A mask holder that swings up has a vacuum hose on top. The hose needs one fixed point behind the hinge, so that it always bends the same way.

- Datum: rear face and top plane of the rail that carries the post, midway between its two M3 tapped holes; y points rearward, z up.
- The holes are at x ±6, z -16 mm, 9 deep. The rail's rear face runs from z -30 to -12 only, and a groove along the rail's underside opens through it from x -14.1 to 6.1, up to z -20.
- Above z -12 the holder's tail swings up to 0.7 mm behind that face.
- The hose is 4 mm polyurethane and passes sideways at y 14, z 14.5. It must not be pinched.
- Allow a 20 N tug on a snagged hose.
- Dry laboratory air. Yearly need: 30.

The hose's point is 14 mm behind the rail and 30.5 mm above the screws, with a swinging tail between. That asks for an L: a foot on the rail and an upright set back from it.

The foot is 9 mm high and stops at z -12, level with the top of the rail's rear face. Its lowest 1 mm lies over the groove, and the other 8 mm bear on the rail. The upright's front face stands at y 10, which leaves 9 mm to the tail. It is 8 mm thick and 20 wide. A 20 N tug on the eye, 26.5 mm above the ledge, gives 20 x 26.5 / (20 x 8² / 6) = 2.5 MPa. A 3 mm radius eases the inside corner.

At that stress phenolic laminate is ample. It mills from plate and needs no coating. The eye is 4.2 mm, so the 4 mm hose is guided but not squeezed. Two 3.4 mm holes run through the 18 mm foot for the screws.

CAD program (FreeCAD, mm):

```python
"""Hose post."""

import FreeCAD as App
import Part
from FreeCAD import Vector

RIGHT = Vector(1, 0, 0)
BACK = Vector(0, 1, 0)
CLEAR = {2: 2.4, 2.5: 2.9, 3: 3.4, 4: 4.5, 5: 5.5, 6: 6.6, 8: 9}  # ISO 273 medium


def grid(xs, ys, zs):
    return [(x, y, z) for x in xs for y in ys for z in zs]


HOSE_POST_SCREWS = (-6, 6)
HOSE_POST_H = 19
HOSE_POST_EYE = (14, 14.5)
HOSE_POST_W, HOSE_POST_D, HOSE_POST_FOOT, HOSE_POST_STEP, HOSE_POST_SCREW_Z = 20, 18, -21, (10, -12), -16


def drill(shape, d, depth, points, way):
    """Holes into a face that looks along way."""
    return shape.cut([Part.makeCylinder(d / 2, depth, Vector(*p), -way) for p in points])


face, ledge = HOSE_POST_STEP
outline = [(0, HOSE_POST_FOOT), (HOSE_POST_D, HOSE_POST_FOOT), (HOSE_POST_D, HOSE_POST_H), (face, HOSE_POST_H), (face, ledge), (0, ledge)]
profile = Part.makePolygon([Vector(-HOSE_POST_W / 2, y, z) for y, z in [*outline, outline[0]]])
post = Part.Face(profile).extrude(RIGHT * HOSE_POST_W)
corner = [e for e in post.Edges if e.CenterOfMass.distanceToPoint(Vector(0, face, ledge)) < 0.01]
post = post.makeFillet(3, corner)
post = drill(post, CLEAR[3], HOSE_POST_D, grid(HOSE_POST_SCREWS, [HOSE_POST_D], [HOSE_POST_SCREW_Z]), BACK)
post = drill(post, 4.2, HOSE_POST_W, [(HOSE_POST_W / 2, *HOSE_POST_EYE)], RIGHT)

result = post
Part.show(result)
```
